- Job: seals the fore hatch of a small uncrewed survey boat against hosing (IP66) and salt spray.
- Datum: middle of the hatch's aft edge; x forward, y sideways.
- The hatch rim is flat, 352 mm long, 180 mm wide aft and 120 mm forward, with 30 mm corner radii. It faces an equally flat landing.
- The opening inside begins 20 mm in from the hatch's edge and must stay clear, as an instrument case passes through it.
- Ten threaded inserts stand in the landing at (10, ±56), (62, ±75), (200, ±63), (285, ±56) and (342, ±22). Their heads are 11 mm across, and the hatch comes to rest on them 2.1 mm above the landing.
- The hatch is opened often.
- 20 a year.

The hatch stops on the insert heads, so the gap is always 2.1 mm, however hard the screws are pulled. That leaves the thickness to choose: 3 mm of closed-cell foam is squeezed by 30%, which presses it on both faces without crushing it flat.

I use the whole 20 mm of the rim. The holes are 11.2 mm, so the foam lies round the insert heads and not under them, where it would spoil the stop. That leaves 4.4 mm of foam on each side of a hole, so the seal runs on unbroken both inside and outside the screws.

The ring is one piece, without joints that could leak. It is cut flat from sheet, which needs no tool at twenty a year, and it is glued to the landing so that it stays put when the hatch comes off.

The part in OpenSCAD (millimetres):

```openscad
// Fore gasket.

$fn = 96;

SIDES = [1, -1];  // port, starboard
GASKET = 3;
INSERT_HEAD = 11;
GASKET_HOLE = INSERT_HEAD + 0.2;
HATCH_LENGTH = 352;
HATCH_AFT = 90;  // half breadths aft and forward
HATCH_FORE = 60;
HATCH_R = 30;
HATCH_RIM = 20;
HATCH_SIDE_SCREWS = [62, 200, 285];
HATCH_END_SCREWS = [56, 22];

// The fore hatch on its landing.
module hatch_outline(inset) {
    taper = (HATCH_AFT - HATCH_FORE) / HATCH_LENGTH;
    aft = HATCH_AFT - inset * (1 + taper);
    fore = HATCH_FORE - inset * (1 - taper);
    r = HATCH_R - inset;
    offset(r = r) offset(delta = -r)
        polygon([
            [inset, -aft],
            [HATCH_LENGTH - inset, -fore],
            [HATCH_LENGTH - inset, fore],
            [inset, aft]
        ]);
}

function hatch_screws() =
    let (
        edge = HATCH_RIM / 2,
        beside = [for (x = HATCH_SIDE_SCREWS)
            [x, HATCH_AFT - edge - (HATCH_AFT - HATCH_FORE) * x / HATCH_LENGTH]],
        ends = [[edge, HATCH_END_SCREWS[0]], [HATCH_LENGTH - edge, HATCH_END_SCREWS[1]]]
    )
    [for (p = concat(beside, ends), side = SIDES) [p[0], side * p[1]]];

screw_d = GASKET_HOLE;
thick = GASKET;

linear_extrude(height = thick)
    difference() {
        hatch_outline(0);
        hatch_outline(HATCH_RIM);
        for (p = hatch_screws())
            translate(p) circle(d = screw_d);
    }
```
